- The largest wheel in the gear train of a hand-worked toy. A spring-driven clutch must carry it round one way, anticlockwise seen from the front, and slip freely the other way.
- Datum: the wheel's axis and the middle plane of the gear train, z toward the front.
- The clutch is acetal: a 7 mm hub on which this wheel rides, and two opposite springy pawls. They lie between z = −2.4 and 0.9 and reach a radius of 11.65 when free.
- Two acetal idlers, 12 teeth, module 1, 20 degrees, 6 mm wide, have their axes 21 mm away.
- Fixed faces stand at z = ±3.5.
- Torque 40 N mm while driving. The eyes then spin on and the wheel overruns the clutch.
- The clutch is fitted by hand, pushed in along the axis.

A 21 mm centre distance to a 12-tooth idler gives 30 teeth. That leaves room inside the rim for the clutch's pawls, so they add no length to the train.

The rear is a pocket 4 mm deep with 24 saw teeth in its wall, 0.55 high on a radius of 11. Their steep sides catch the pawls one way and their long slopes push them aside the other way. With 24, at most 15 degrees are lost before the pawls catch. Each pawl pushes with 40 / 11.3 / 2 = 1.8 N, and the rim behind the saw teeth is 2.2 thick at its thinnest, short of the mouth's bevel.

Clutch and idlers are acetal, so this wheel is nylon, PA6, injection moulded. A 2 mm web closes the front and runs on the hub with a 7.2 bore. A ring 12 across stands 0.25 proud as the thrust face, and the gate is sunk in a dimple outside it. The pocket's mouth is bevelled to ease the pawls in.

The part in CadQuery (millimetres):

```python
"""Drive gear."""

import math
import cadquery as cq

WALL = 2
FIT = 0.1
LEAD_IN = 0.3
MODULE, PRESSURE_ANGLE, BACKLASH, GEAR_W = 1, 20, 0.2, 6
DRIVE_TEETH = 30
HUB_D = 7
HUB_PROUD = 0.25
DIMPLE_D = 1.7
DIMPLE_DEPTH = 0.6
DRIVE_GATE_R = 9
CLUTCH_R = 11
CLUTCH_NOTCHES = 24
CLUTCH_DEPTH = 0.55
GEAR_THRUST_D = 12


def toward(centre, distance, degrees):
    return centre[0] + distance * math.cos(math.radians(degrees)), centre[1] + distance * math.sin(math.radians(degrees))


def level(z):
    return cq.Workplane("XY", origin=(0, 0, z))


def gear(teeth, plane):
    """An involute spur gear's outline, with a tooth on +x."""
    pitch_r, angle = MODULE * teeth / 2, math.radians(PRESSURE_ANGLE)
    base_r, root_r, tip_r = pitch_r * math.cos(angle), pitch_r - 1.25 * MODULE, pitch_r + MODULE
    step = 360 / teeth
    thickness = MODULE * math.pi / 2 - BACKLASH / 2

    def flank(r, side, k):
        roll = math.acos(min(base_r / r, 1))
        half = thickness / (2 * pitch_r) + math.tan(angle) - angle - math.tan(roll) + roll
        return toward((0, 0), r, k * step + side * math.degrees(half))

    middle_r = (base_r + tip_r) / 2
    outline = plane.moveTo(*flank(root_r, -1, 0))
    for k in range(teeth):
        outline = (
            outline.lineTo(*flank(base_r, -1, k))
            .threePointArc(flank(middle_r, -1, k), flank(tip_r, -1, k))
            .threePointArc(toward((0, 0), tip_r, k * step), flank(tip_r, 1, k))
            .threePointArc(flank(middle_r, 1, k), flank(base_r, 1, k))
            .lineTo(*flank(root_r, 1, k))
            .threePointArc(toward((0, 0), root_r, (k + 0.5) * step), flank(root_r, -1, k + 1))
        )
    return outline.close()


def make_drive_gear():
    """It rides on the clutch's hub; the clutch's pawls lie in the saw teeth inside its rim"""
    wheel = gear(DRIVE_TEETH, level(-GEAR_W / 2)).extrude(GEAR_W)
    thrust = level(GEAR_W / 2).circle(GEAR_THRUST_D / 2).extrude(HUB_PROUD)
    saw = [toward((0, 0), r, k * 360 / CLUTCH_NOTCHES) for k in range(CLUTCH_NOTCHES) for r in (CLUTCH_R + CLUTCH_DEPTH, CLUTCH_R)]
    recess = level(-GEAR_W / 2).polyline(saw).close().extrude(GEAR_W - WALL)
    lead_in = level(-GEAR_W / 2).circle(CLUTCH_R + 1).extrude(2 * LEAD_IN, taper=60)
    bore = level(-GEAR_W).circle((HUB_D + 2 * FIT) / 2).extrude(2 * GEAR_W)
    dimple = level(GEAR_W / 2).center(DRIVE_GATE_R, 0).circle(DIMPLE_D / 2).extrude(-DIMPLE_DEPTH)
    return wheel.union(thrust).cut(recess).cut(lead_in).cut(bore).cut(dimple)


result = make_drive_gear()
```
